- Last wheel of a robot joint: a belt turns it, and the next link is fixed to its face. It serves hip and knee, 80 a year.
- Heights in mm from the gearbox's outer face.
- Bearings 25 x 32 x 4 at 6.5 to 10.5 and 18.5 to 22.5.
- Belt AT3, 6 wide, at 11.5 to 17.5, from a 10-tooth pulley at 3:1; 175 N at peak.
- Link's face at 23. It has two round-ended keys, 4.84 x 16.84 x 4, parallel, 6 each side of the axis, with a 1 mm root radius; they are pressed in with 0.04 of interference, so that the joint has no lash. Two M3 screws come from the link, 15.5 apart, midway between the keys' planes.
- At the hip, leads pass along the axis, with a plug of 11.9 x 5.2. The link's own way for them, 13.6 x 6.2 with its long side across the keys, is cut into the keys' inner sides. A fixed eye, 10.4 across, guides them from below and ends at height 12.2.
- 2.5 N m peak, reversing.

The wheel must be toothed, hollow and keyed at once, which suits printing in resin. It stands upright in the printer with stock; the journals are then turned, and the pockets and insert seats milled.

The journals are 25.04 mm, pressed into the bearings, with 26.8 mm shoulders. Between them lie 30 teeth and one flange below the belt.

The key pockets are 4.5 mm deep, so the link seats on the face and not on the keys' ends. Their mouths are chamfered for the root radius. Below that chamfer, about 1.6 mm of wall remains between a pocket's end and the journal's surface.

Resin doesn't melt, so the brass inserts for the screws are bonded into seats 8 mm deep. A 16.4 x 6.2 mm way passes the plug, and a round hollow below turns freely about the fixed eye.

The model, in FreeCAD:

```python
"""Output pulley."""

import math
import FreeCAD as App
import Part
from FreeCAD import Vector

PITCH = 3
LARGE_TEETH = 30
LARGE_R = LARGE_TEETH * PITCH / (2 * math.pi)
BELT_LAND = 0.2
SECOND_Z = 11.5
LARGE_GROOVE = (1.3, 0.8, 1.1)  # 30-tooth AT3 groove: half width at the rim, at the root, depth
OUTPUT_GROOVE_0 = 8.5  # first groove of the output pulley, from the line of its screws
FLANGE_D = 30.4
TEETH_TOP = 18.2
BOND = 0.06  # play of a bonded seat, which is milled to size
OUTPUT_BEARING, OUTPUT_LOW, OUTPUT_HIGH = (25, 32, 4), 6.5, 18.5  # 6705
SEAT_TIGHT = 0.04  # interference of the journals in the bearings' rings; the link's keys have the same in their pockets
FACE_Z = 23
FACE_SCREWS = 15.5  # two M3 on washers, at 0.25 N m in the hips and 0.17 N m at the knee: under 15 MPa on the plastic
KEY_AT = 6
KEY_W = 4.8
KEY_L = 16.8
KEY_DEEP = 4.5
KEY_EDGE = 1
WAY_W, WAY_L, WAY_R = 6.2, 16.4, 1.2  # wire way of the pulleys; a motor plug passes it beside the other leads
HOLLOW = [(8.8, 6.5), (6.9, 12.4), (2.9, 14.1), (2.9, 17)]  # round hollow in the pulley's underside, over the leads' eye: radius, height
LEAD_IN = 0.3
PULLEY_INSERT = (3, 4, 8)
FACE_HOLES = [(0, side * FACE_SCREWS / 2) for side in (1, -1)]

ORIGIN, AXIS = Vector(0, 0, 0), Vector(0, 0, 1)


def turned(profile):
    """The solid of revolution of (diameter, z) points."""
    points = [Vector(d / 2, 0, z) for d, z in profile]
    return Part.Face(Part.makePolygon(points + points[:1])).revolve(ORIGIN, AXIS, 360)


def oblong(length, width, r, z0, z1):
    bar = Part.makeBox(length, width, z1 - z0, Vector(-length / 2, -width / 2, z0))
    return bar.makeFillet(r, [e for e in bar.Edges if e.BoundBox.ZLength > (z1 - z0) / 2])


def key_pocket(x):
    r, y, z = KEY_W / 2, (KEY_L - KEY_W) / 2, FACE_Z
    plan = Part.Wire([
        Part.makeLine(Vector(x + r, -y, z), Vector(x + r, y, z)),
        Part.Arc(Vector(x + r, y, z), Vector(x, y + r, z), Vector(x - r, y, z)).toShape(),
        Part.makeLine(Vector(x - r, y, z), Vector(x - r, -y, z)),
        Part.Arc(Vector(x - r, -y, z), Vector(x, -y - r, z), Vector(x + r, -y, z)).toShape(),
    ])
    return Part.Face(plan).extrude(Vector(0, 0, -KEY_DEEP))


def rounded(before, corner, after, r):
    """Start, middle and end of the arc that rounds a corner of a profile."""
    a = (before - corner).normalize()
    b = (after - corner).normalize()
    half = a.getAngle(b) / 2
    reach = r / math.tan(half)
    middle = corner + (a + b).normalize() * (r / math.sin(half) - r)
    return corner + a * reach, middle, corner + b * reach


LARGE_OD = round(2 * (LARGE_R - BELT_LAND), 2)
EDGE = 0.2  # broken edges of the turned pieces


def large_grooves(z0, z1, first):
    rim, root, depth = LARGE_GROOVE
    r = LARGE_OD / 2
    outline = [(r - depth, -root), (r, -rim), (r + 0.2, -rim), (r + 0.2, rim), (r, rim), (r - depth, root)]
    points = [Vector(x, y, z0) for x, y in outline]
    groove = Part.Face(Part.makePolygon(points + points[:1])).extrude(Vector(0, 0, z1 - z0))
    return Part.makeCompound([groove.rotated(ORIGIN, AXIS, first + i * 360 / LARGE_TEETH) for i in range(LARGE_TEETH)])


OUTPUT_JOURNAL_D, OUTPUT_SHOULDER_D = OUTPUT_BEARING[0] + SEAT_TIGHT, OUTPUT_BEARING[0] + 1.8


def output_wheel():
    """The wheel with its journals, teeth, the keys' pockets and the wire way."""
    journal, shoulder = OUTPUT_JOURNAL_D, OUTPUT_SHOULDER_D
    low, teeth = OUTPUT_LOW + OUTPUT_BEARING[2], SECOND_Z - 0.1
    wheel = turned([(0, OUTPUT_LOW), (journal - 2 * LEAD_IN, OUTPUT_LOW), (journal, OUTPUT_LOW + LEAD_IN), (journal, low), (shoulder, low), (shoulder, low + 0.2), (FLANGE_D, low + 0.45),
                    (FLANGE_D, teeth), (LARGE_OD, teeth), (LARGE_OD, TEETH_TOP), (shoulder, TEETH_TOP), (shoulder, OUTPUT_HIGH), (journal, OUTPUT_HIGH),
                    (journal, FACE_Z - LEAD_IN), (journal - 2 * LEAD_IN, FACE_Z), (0, FACE_Z)])
    wheel = wheel.cut(large_grooves(teeth, OUTPUT_HIGH, 90 + OUTPUT_GROOVE_0)).removeSplitter()
    for x in (-KEY_AT, KEY_AT):
        wheel = wheel.cut(key_pocket(x))
    # the pockets' mouths; the rim of the face is longer
    mouths = [e for e in wheel.Edges if e.CenterOfMass.z > FACE_Z - 0.01 and e.Length < KEY_L]
    wheel = wheel.makeChamfer(KEY_EDGE, mouths)
    return wheel.cut(oblong(WAY_L, WAY_W, WAY_R, OUTPUT_LOW, FACE_Z))


_, seat, length = PULLEY_INSERT
pulley = output_wheel()

p0, p1, p2, p3 = [Vector(r, 0, z) for r, z in HOLLOW]
bottom, top = Vector(0, 0, HOLLOW[0][1]), Vector(0, 0, HOLLOW[-1][1])
a0, a1, a2 = rounded(p0, p1, p2, 2)
b0, b1, b2 = rounded(p1, p2, p3, 2)
hollow = Part.Wire([
    Part.makeLine(bottom, p0),
    Part.makeLine(p0, a0),
    Part.Arc(a0, a1, a2).toShape(),
    Part.makeLine(a2, b0),
    Part.Arc(b0, b1, b2).toShape(),
    Part.makeLine(b2, p3),
    Part.makeLine(p3, top),
    Part.makeLine(top, bottom),
])
pulley = pulley.cut(Part.Face(hollow).revolve(ORIGIN, AXIS, 360))

bore = turned([(0, FACE_Z), (seat + BOND + 2 * EDGE, FACE_Z), (seat + BOND, FACE_Z - EDGE), (seat + BOND, FACE_Z - length), (0, FACE_Z - length)])
for x, y in FACE_HOLES:
    pulley = pulley.cut(bore.translated(Vector(x, y, 0)))

result = pulley.removeSplitter()
Part.show(result)
```
